The customer's tools bolt to this part, at the end of a 5 kg robot arm. Its face must follow ISO 9409-1-50-4-M6: four M6 threads on a 50 mm circle, a 6 mm H7 pin hole on the same circle, a 31.5 mm H7 recess and a 63 mm rim. Tool screws enter by 6 mm.

Behind it lies a round housing with electronics, which the part closes. Measured from the tool face, the housing's seat lies 11 mm back. It is 69 mm across with a 46 mm bore that is free for 4 mm. It has eight M3 threads, 6 mm deep, on a 54 mm circle, the first 22.5° from the pin hole. A 3 mm dowel stands 4 mm proud of the seat, opposite the pin hole at radius 27 mm.

The joint behind can twist the part with 45 Nm. Tools are changed often, in a kitchen or a lab. We need 600 a year.

The standard fixes the face, so the work lies in fitting two screw patterns into 11 mm. I turn the part from 6061-T6, with rim, recess and rear spigot in one chucking so that tool and joint share an axis.

The M3 heads sit 4 mm deep, 1 mm below the face, and leave 7 mm under the heads. M3 × 12 screws then engage by 5 mm. At 2 kN each and a friction of 0.15, eight of them hold 8 × 2,000 × 0.15 × 0.027 = 65 Nm, above the 45 Nm.

The M6 threads are blind, 7.6 mm deep. Their drill points stop about 0.5 mm short of the back, so the electronics behind stay closed off. The recess is 6 mm deep over a 7 mm floor. A 2 mm spigot of 45.97 mm centres the part, and a 3.02 mm hole slides over the dowel.

CAD program (build123d, mm):

```python
"""Tool flange. ISO 9409-1-50-4-M6; recess and pin hole are H7."""

import math
from build123d import *

PITCH = {2: 0.4, 2.5: 0.45, 3: 0.5, 4: 0.7, 5: 0.8, 6: 1, 8: 1.25, 10: 0.75, 12: 1, 16: 1.5}  # from M10 on, fine threads
CLEARANCE = {2: 2.4, 2.5: 2.9, 3: 3.4, 4: 4.5, 5: 5.5, 6: 6.6, 8: 9}
HEAD = {2: 3.8, 2.5: 4.5, 3: 5.5, 4: 7, 5: 8.5, 6: 10, 8: 13}
DRILL_POINT = 140
PILOT_PLAY = 0.03
LEAD_IN = 0.4
SLIP = 0.02
OUTPUT_PIN = 3
PIN_L = 8
TOOL_SCREWS, TOOL_RIM_D, TOOL_RECESS_D, TOOL_PIN = (50, 4, 6, 10), 63, 31.5, 6
TOOL_FLANGE_D = 69
TOOL_FLANGE_T = 11
TOOL_ROOM_D = 46
TOOL_FLANGE_SCREWS, TOOL_FLANGE_TURN = (54, 8, 3, 12), 22.5
TOOL_SPIGOT = 2
FLIP = Rot(180, 0, 0)


def section(*corners):
    """Half the section of a turned piece, from corners (diameter, z) or (diameter, z, chamfer)."""
    spots, points = [Vector(c[0] / 2, c[1]) for c in corners], []
    for k, (corner, spot) in enumerate(zip(corners, spots)):
        neighbours = (spots[k - 1], spots[(k + 1) % len(spots)])
        points += [spot + (n - spot).normalized() * corner[2] for n in neighbours] if len(corner) > 2 else [spot]
    with BuildSketch(Plane.XZ) as half:
        Polygon(*points, align=None)
    return half.sketch


def turned(*corners):
    with BuildPart() as solid:
        revolve(section(*corners), Axis.Z)
    return solid.part


def drill_point(d):
    return d / 2 / math.tan(math.radians(DRILL_POINT / 2))


def drilled(d, depth):
    """A hole down from z = 0 that ends in the drill's point."""
    return turned((0, 0), (d, 0), (d, -depth), (0, -depth - drill_point(d)))


def tapped(m, depth):
    """A blind thread down from z = 0, drilled two pitches deeper."""
    core, deep = m - PITCH[m], depth + 2 * PITCH[m]
    return turned((0, 0), (m, 0), (m, -depth), (core, -depth), (core, -deep), (0, -deep - drill_point(core)))


def counterbored(m, grip, above):
    """Room for a cap screw whose head bears on z = 0."""
    return turned((0, above), (HEAD[m] + 0.5, above), (HEAD[m] + 0.5, 0), (CLEARANCE[m], 0), (CLEARANCE[m], -grip), (0, -grip))


def circle_of(screws, z, start=0.0, facing=Location()):
    """The places of a ring of screws (circle, count, ...)."""
    return [Rot(0, 0, start + 360 * k / screws[1]) * Pos(screws[0] / 2, 0, z) * facing for k in range(screws[1])]


def cut(tool, places=(Location(),)):
    add([place * tool for place in places], mode=Mode.SUBTRACT)


TOOL_FLANGE_PIN = Pos(-TOOL_FLANGE_SCREWS[0] / 2, 0, -TOOL_FLANGE_T)  # the dowel's place; it clocks the flange to the joint behind

back = -TOOL_FLANGE_T - TOOL_SPIGOT
with BuildPart() as flange:
    revolve(section((0, back), (TOOL_ROOM_D - PILOT_PLAY, back, LEAD_IN), (TOOL_ROOM_D - PILOT_PLAY, -TOOL_FLANGE_T), (TOOL_FLANGE_D, -TOOL_FLANGE_T), (TOOL_FLANGE_D, -6, 1.5),
                    (TOOL_RIM_D, -6), (TOOL_RIM_D, 0, LEAD_IN), (TOOL_RECESS_D, 0, LEAD_IN), (TOOL_RECESS_D, -6), (0, -6)), Axis.Z)
    cut(tapped(TOOL_SCREWS[2], 7.6), circle_of(TOOL_SCREWS, 0, 45))
    cut(drilled(TOOL_PIN, 7), circle_of(TOOL_SCREWS, 0)[:1])
    cut(counterbored(TOOL_FLANGE_SCREWS[2], 7, 4), circle_of(TOOL_FLANGE_SCREWS, -4, TOOL_FLANGE_TURN))
    cut(drilled(OUTPUT_PIN + SLIP, PIN_L / 2 + 1), [TOOL_FLANGE_PIN * FLIP])

result = flange.part
```
